- The part of a smoothing choke's core that carries the coil, in a lamp supply.
- Current: 10 A direct, with up to 1 A peak to peak of ripple at 17 kHz. About 2.5 mH is wanted.
- Coil: 60 turns on a tube with a 29 x 31 mm bore, 41.5 mm long; its cheeks are 55 mm wide. It slides on from the open end.
- A separate yoke, 84 x 14 x 30 mm, closes the legs over a 0.8 mm spacer.
- Two M4 bolts pass through at ±35 mm from the middle, 7 mm above the base. The yoke has its own.
- Air up to 46 °C; varnished after assembly.
- 200 a year, from stock tooling.

The steady 10 A sets the flux and the ripple sets the sheet thickness. Flux crosses the spacer twice, so the gap totals 1.6 mm and the flux is 4π x 10⁻⁷ x 60 x 10 / 0.0016 = 0.47 T, far from saturation. With a 28 x 30 mm centre leg the inductance is 2.4 mH, and the fringing field adds a little.

Eddy loss grows with the square of sheet thickness while the sheet is thinner than the skin depth, and only in proportion to thickness once it is much thicker. At 17 kHz the skin depth in silicon steel is about 0.09 mm, taking a relative permeability of 1000. I therefore take 0.2 mm NO20 steel; common 0.5 mm sheet would have about 2.5 to 3.5 times the eddy loss.

The shape is the standard EI 84 stamping, 84 x 56 mm, stacked to 30 mm. All the E sheets face one way, so that the legs end in one plane for the spacer. The slots are 14 x 42 mm and open at the top, where the finished coil goes on. The outer legs are half as wide as the centre one. Two 4.5 mm holes near the base take the bolts.

The model, in OpenSCAD:

```openscad
// Choke core, legs up. z = 0 is the floor under the clamp frames' feet;
// the core's base is core_z = 4 mm above it.

$fn = 96;

tongue = 28;
stack = 30;
bolt_clear = 4.5;  // clearance hole for M4
frame_t = 2;
frame_r = 2;
core_z = frame_t + frame_r;
high = 2 * tongue;
eps = 0.01;

// x and height of the two bolts through the core
core_bolts = [for (i = [-1, 1]) [i * 1.25 * tongue, core_z + tongue / 4]];

module profile() {
    difference() {
        translate([-1.5 * tongue, core_z])
            square([3 * tongue, high]);

        // windows, open at the top
        for (i = [-1, 1])
            translate([i * 0.75 * tongue - tongue / 4, core_z + tongue / 2])
                square([tongue / 2, 1.5 * tongue + eps]);

        for (p = core_bolts)
            translate(p)
                circle(d = bolt_clear);
    }
}

rotate([90, 0, 0])
    linear_extrude(height = stack, center = true)
        profile();
```
